A pan and tilt turret has its controller below and its moving head above; this plate separates them and carries the head. Positions are in mm from the pan axis, x toward the pan servo's head.

- Below: four M3 posts on an 80 mm square.
- Above: a 2 mm metal plate, then the servo, 40.2 wide. Four M2.5 servo bolts pass at (4, ±17.3) and (-18, ±17.3). Four M2.5 screws enter the metal plate from below at (9, ±10) and (-27, ±12).
- All eight screws have 8 mm washers underneath. A push on the head pulls up to 320 N on a servo bolt.
- A cable whose plug measures 9.9 by 3.7 must pass up on either side of the servo.
- A screw terminal on the board, at (-23, 30.8), must be reached from above with a straight 3 mm driver.
- 300 a year, no moulds; dry room.

The bolt pull comes first. An 8 mm washer with a 2.7 mm hole bears on 45 mm², so 320 N gives 7 MPa, which ABS carries easily; bending beside it is to be tested. I use 4.5 mm ABS sheet, laser cut; the eight 2.7 mm holes for servo and metal plate are drilled in a jig.

The outline is a 90 mm square with a 31 mm wide lobe over each post. The lobes reach 65 mm from the axis, leaving 8.4 mm beyond the post's centre, and their corners are clipped.

Two slots, 44 by 5 mm, run along the servo with their centrelines 34 mm from the axis. The plug drops through with 0.65 mm to spare on each side, and the slots stay 11 mm clear of the servo. One slot ends in a 9 by 7.5 mm opening that reaches inward to y = 29, so a 3 mm driver stands upright over the terminal.

The model, in CadQuery:

```python
"""Deck."""

import cadquery as cq

M25_CLEAR = 2.7
M3_CLEAR = 3.4
PLATE_T = 4.5
MIDDLE = 90  # the square in the middle
ARM_W = 31
SKEW = 45  # the lobes against the middle square
LOBE_REACH, LOBE_CLIP = 65, 7.5
SLOT_PITCH, SLOT_L, SLOT_W = 68, 44, 5
SLOT_CORNER = 1.5
ACCESS_L, ACCESS_W, ACCESS_CORNER = 9, 7.5, 2  # one slot widens over the supply terminal, for a straight driver
POST_PITCH = 80
TERMINAL_X = 23
HOLE_PITCH = 22
SIDE_HOLE_X = 17.3
FIRST_HOLE_Y = 4
SIDE_HOLES = [(side * SIDE_HOLE_X, FIRST_HOLE_Y - k * HOLE_PITCH) for k in range(3) for side in (1, -1)]
PAN_BOLTS = 4  # the pair of holes next to the foot stays empty
BOTTOM_PAIRS = ((9, 10), (-27, 12))


def square_points(pitch):
    return [(x * pitch / 2, y * pitch / 2) for x, y in ((1, 1), (-1, 1), (-1, -1), (1, -1))]


DECK_SERVO_POINTS = [(y, -x) for x, y in SIDE_HOLES[:PAN_BOLTS]]
BOTTOM_POINTS = [(x, side * y) for x, y in BOTTOM_PAIRS for side in (1, -1)]

arm = cq.Workplane("XY").rect(2 * LOBE_REACH, ARM_W).extrude(PLATE_T).edges("|Z").chamfer(LOBE_CLIP)
slots = (
    cq.Workplane("XY")
    .rarray(1, SLOT_PITCH, 1, 2)
    .rect(SLOT_L, SLOT_W)
    .extrude(PLATE_T)
    .edges("|Z")
    .fillet(SLOT_CORNER)
)
access = (
    cq.Workplane("XY")
    .center(-TERMINAL_X, (SLOT_PITCH + SLOT_W - ACCESS_W) / 2)
    .rect(ACCESS_L, ACCESS_W)
    .extrude(PLATE_T)
    .edges("|Z")
    .fillet(ACCESS_CORNER)
)

deck = (
    cq.Workplane("XY")
    .rect(MIDDLE, MIDDLE)
    .extrude(PLATE_T)
    .union(arm.rotate((0, 0, 0), (0, 0, 1), SKEW))
    .union(arm.rotate((0, 0, 0), (0, 0, 1), -SKEW))
    .cut(slots)
    .cut(access)
)
deck = (
    deck.faces(">Z")
    .workplane(origin=(0, 0, PLATE_T))
    .pushPoints(square_points(POST_PITCH))
    .hole(M3_CLEAR)
)
# Holes for the servo bolts, and for the screws into the metal plate
deck = (
    deck.faces(">Z")
    .workplane(origin=(0, 0, PLATE_T))
    .pushPoints(DECK_SERVO_POINTS + BOTTOM_POINTS)
    .hole(M25_CLEAR)
)

result = deck
```
